- A painting robot's forearm has a belt room on each side, under a cast cover. This part seals one cover; both sides use the same piece.
- Datum: a point on the forearm's centre line, 405 mm behind the wrist axis. x runs toward the wrist, y across.
- Cover outline: the tangents round three circles, of radius 11 at (152, ±33) and radius 42 at (405, 0). Its rim is 4.2 mm wide.
- Screws: eight M3, at x = 153, 221, 295 and 365, y = ±31, through 9 mm bosses.
- Forearm face: flat, with a window from x = 156 to 303, y = ±22.5. One side has a round recess of 75 mm diameter about (405, 0).
- Motor plates on the face reach y = ±21 from x = 183 to 300, and y = ±33 at x = 198 to 210 and 273 to 285.
- Gap when closed: 0.8 mm.
- Exposed to xylene, ketones, esters and paint mist, with 20 mbar inside.
- 600 a year.

Round the wrist axis the land is only 42 − 37.5 = 4.5 mm wide. That sets the band: its inner edge runs at radius 38, just clear of the recess, and its outer edge 0.3 mm inside the cover. The band is 3.7 mm wide.

The screws stand well inside the rim. At x = 221 the band's inner edge is at y = 39.5, and the screw at 31. A 14 mm eye would end at 38 and fall out as a loose washer. An 18.5 mm eye reaches 40.2 and joins the band, so the gasket stays one piece. The holes are 3.4 mm.

The sheet is 1 mm thick, squeezed by a fifth in the 0.8 mm gap. It is FKM of the ETP type, which stands ketones and esters, and is cut flat from sheet.

The model, in CadQuery:

```python
"""Forearm gasket."""

import math
import cadquery as cq


def grid(xs, ys):
    return [(x, y) for x in xs for y in ys]


def pm(size):
    return (-size, size)


FOREARM = 405
GASKET = 1
CLEAR = {3: 3.4, 4: 4.5, 5: 5.5, 6: 6.6, 8: 9, 10: 11}
FORE_X = 138
FORE_OUTLINE = [(FORE_X + 14, 33, 14), (FORE_X + 14, -33, 14), (FOREARM, 0, 45)]
FORE_CROWN = 3
FORE_SCREWS = grid((153, 221, 295, 365), pm(31))


def outline(circles, inset=0):
    """A closed wire of arcs and their tangents, anticlockwise round circles (x, y, r)."""
    circles = [(x, y, r - inset) for x, y, r in circles]
    normals = [
        math.atan2(v - y, u - x) - math.acos((r - s) / math.hypot(u - x, v - y))
        for (x, y, r), (u, v, s) in zip(circles, circles[1:] + circles[:1])
    ]
    wire = cq.Workplane("XY")
    for k, (x, y, r) in enumerate(circles):
        start = normals[k - 1]
        turn = (normals[k] - start) % math.tau
        a, b, c = [
            (x + r * math.cos(start + turn * f), y + r * math.sin(start + turn * f))
            for f in (0, 0.5, 1)
        ]
        wire = wire.lineTo(*a) if k else wire.moveTo(*a)
        wire = wire.threePointArc(b, c)
    return wire.close()


circles = FORE_OUTLINE
screws = FORE_SCREWS
m = 3
inset = FORE_CROWN
wide = 4
eye = 18.5
thick = GASKET

eyes = cq.Workplane("XY").pushPoints(screws).circle(eye / 2).extrude(thick)
window = outline(circles, inset + wide).extrude(thick).cut(eyes)

result = (
    outline(circles, inset + 0.3)
    .extrude(thick)
    .cut(window)
    .pushPoints(screws)
    .circle(CLEAR[m] / 2)
    .cutThruAll()
)
```
